Design the plate on which a patient lift's mast stands. Measure x forward from the column's rear face and y from its middle.

- Below: two box tubes across, at x = 0 to 63.5 and 151.5 to 215, with M10 threads at x = 31.75 and 183.25, y = −90, 0 and 90.
- Above: two closed box uprights, 57 × 32, stand at x = 126.6, y = ±62. A gusset runs back from each.
- A lifting actuator's eye, 26 wide and 28 long, hangs down to a pin at x = 130, 35 mm below the plate. Two 36 mm wide lugs underneath hold the pin.
- The actuator pushes down with up to 4 kN; the mast brings an overhang of 870 N·m.
- A sheet-metal shell stands round it, 217 mm wide and 212 deep inside.
- 100 a year.

Everything here lies in one plane, so this is a flat plate: S235, laser-cut, 7.94 mm thick, and coated with the welded mast.

The lugs hang between the two tubes, 88 mm apart. The window cuts the plate behind them, so each lug's 2,000 N goes sideways to the upright beside it, whose inner face is 29.5 mm from the lug's middle. That bends the plate with 2,000 × 29.5 = 59 N·m. Over the upright's 57 mm, that is about 100 MPa, against a yield of 235. Uprights and gussets then bridge the gap between the tubes. The gussets, not the plate alone, carry the mast's overhang back to the rear screws.

The outline, 211 × 215.6 mm, stays about 1 mm inside the shell. Six 11 mm holes take the M10 screws. A 36 × 27 slot lets the actuator's eye through with 0.5 mm on each side, and the lugs stand along its edges. A 10 mm hole under each upright vents the closed tube while it is welded. There is also a 46 × 96 window behind the slot, between the gussets.

The part in build123d (millimetres):

```python
"""Mast foot."""

from build123d import *

THIN = 1.21
HEAVY_PLATE = 7.94
CLEAR = {3: 3.4, 4: 4.5, 5: 5.5, 6: 6.6, 8: 9, 10: 11}
SIDES = (-1, 1)                                           # right, left
RAIL_W = 63.5
MAST_BOLT_Y = (-90, 0, 90)
COLUMN_D = 215
COLUMN_W = 220
SHELL_INSIDE = COLUMN_W / 2 - THIN
CROSS_X = (RAIL_W / 2, COLUMN_D - RAIL_W / 2)
MAST_BACK = 98
UPRIGHT_Y = 62
UPRIGHT_D = 57.15
UPRIGHT_X = MAST_BACK + UPRIGHT_D / 2
LIFT_X = 130
EYE_W = 26
LUG_R = 18
LUG_GAP = EYE_W + 1
ADD = Mode.ADD
CUT = Mode.SUBTRACT
Z = Vector(0, 0, 1)


def disc(d, z0, z1, spots=((0, 0),), mode=ADD):
    with Locations(*[(x, y, (z0 + z1) / 2) for x, y in spots]):
        Cylinder(d / 2, abs(z1 - z0), mode=mode)


def holes(d, z0, z1, spots=((0, 0),)):
    disc(d, z0, z1, spots, CUT)


def outline(corners, plane=Plane.XY):
    """A sketch through corners (u, v), or (u, v, radius) where one is rounded."""
    with BuildSketch(plane) as sketch:
        Polygon(*[c[:2] for c in corners], align=None)
        for u, v, radius in (c for c in corners if len(c) > 2):
            fillet(sketch.vertices().sort_by_distance((u, v, 0))[0], radius)
    return sketch.sketch


def panel(u0, u1, v0, v1, radius, plane=Plane.XY):
    return outline([(u0, v0, radius), (u1, v0, radius), (u1, v1, radius), (u0, v1, radius)], plane)


with BuildPart() as part:
    extrude(panel(2, COLUMN_D - 2, 1 - SHELL_INSIDE, SHELL_INSIDE - 1, 6), HEAVY_PLATE, Z)
    holes(CLEAR[10], 0, HEAVY_PLATE, [(x, y) for x in CROSS_X for y in MAST_BOLT_Y])
    holes(10, 0, HEAVY_PLATE, [(UPRIGHT_X, s * UPRIGHT_Y) for s in SIDES])    # vents under the uprights
    extrude(panel(50, 96, -48, 48, 8), HEAVY_PLATE, Z, mode=CUT)
    extrude(panel(LIFT_X - LUG_R, LIFT_X + LUG_R, -LUG_GAP / 2, LUG_GAP / 2, 3), HEAVY_PLATE, Z, mode=CUT)   # the actuator's eye hangs through

result = part.part
```
